Four of these pins hang a mower's cutting deck, with its engine, from the arms that raise it.

- Datum: the inner face of the deck's lug, on the pin's axis.
- From there outward the pin passes the lug (6 mm thick, hole 12.3 mm), a gap of 0.5 mm, the 1 mm flange of a plastic bush, and the arm (8 mm). The bush sits in the arm and has a 12 mm bore.
- The stack needs about 1 mm of play for welding errors.
- Motion: the arm swings through 45 degrees, slowly, a few times an hour.
- Load: the deck weighs 440 N. With a shock of three times that on two pins, each takes 660 N across its axis.
- On a side slope the deck also pushes along the pin.
- The deck must come off in the field with hand tools.
- Grass, water, fertiliser. 1,600 a year.

A headed pin with a spring clip comes out with a screwdriver, and nothing on it can loosen as the arm swings. I turn it from C45 bar and zinc-plate it.

The shank is 11.95 mm, to run in the 12 mm bush. The load steps over from the middle of the lug to the middle of the arm, 8.5 mm away: 660 x 8.5 = 5,610 Nmm on 168 mm³ gives 33 MPa. The pin is lightly loaded. The plastic bush sees 660 / (12 x 8) = 7 MPa, so the diameter serves the bush more than the steel.

Under the head, 16.5 mm are free for the stack: 6 + 0.5 + 1 + 8, and 1 mm of play. There a groove 9 mm across takes a standard E-clip, with 2 mm of pin beyond it as a shoulder.

The head is 18 mm across and 3 high, and bears on the lug round its 12.3 mm hole. The tip is chamfered by 0.8 mm to find the bush.

The part in CadQuery (millimetres):

```python
"""Hanger pin."""

import cadquery as cq

PIN_PLAY = 0.05
WELD_PLAY = 0.5
PLATE_T = 6
HALF_W = 295
WALL_T = 3
INSIDE = HALF_W - WALL_T
TUBE = 40
CRANK_T = 8
BOSS_L = 30
PIVOT_D, HANGER_PIN_D, SMALL_PIN_D = 14, 12, 8
FORK_GAP = 20
CLEVIS_W = 16

BOSS_OUT = INSIDE - TUBE - 1 - WELD_PLAY  # only for the pivot pin, another part
PINS = {  # diameter, grip, head's diameter and height, groove for a DIN 6799 clip
    "pivot": (PIVOT_D, HALF_W - BOSS_OUT + BOSS_L + 1 + 1.5 * WELD_PLAY, 22, 6, 10),
    "hanger": (HANGER_PIN_D, CRANK_T + 1 + PLATE_T + 3 * WELD_PLAY, 18, 3, 9),
    "actuator": (SMALL_PIN_D, FORK_GAP + 2 * PLATE_T + 1.5 * WELD_PLAY, 14, 2.5, 6),
    "clevis": (SMALL_PIN_D, CLEVIS_W + 0.2, 14, 2.5, 6)}
E_CLIPS = {6: (12, 0.7), 9: (18.5, 1.1), 10: (20, 1.2)}  # groove: outside, thickness
PIN_END, PIN_CHAMFER = 2, 0.8


def pin_length(kind):
    return PINS[kind][1] + E_CLIPS[PINS[kind][4]][1] + 0.05 + PIN_END


kind = "hanger"

d, grip, head, high, groove = PINS[kind]
r, end = (d - PIN_PLAY) / 2, pin_length(kind)

result = (
    cq.Workplane("XZ")
    .polyline([
        (0, high), (head / 2 - PIN_CHAMFER, high), (head / 2, high - PIN_CHAMFER), (head / 2, 0),
        (r, 0), (r, -grip), (groove / 2, -grip), (groove / 2, PIN_END - end),
        (r, PIN_END - end), (r, PIN_CHAMFER - end), (r - PIN_CHAMFER, -end), (0, -end)])
    .close()
    .revolve(360, (0, 0, 0), (0, 1, 0))
)
```
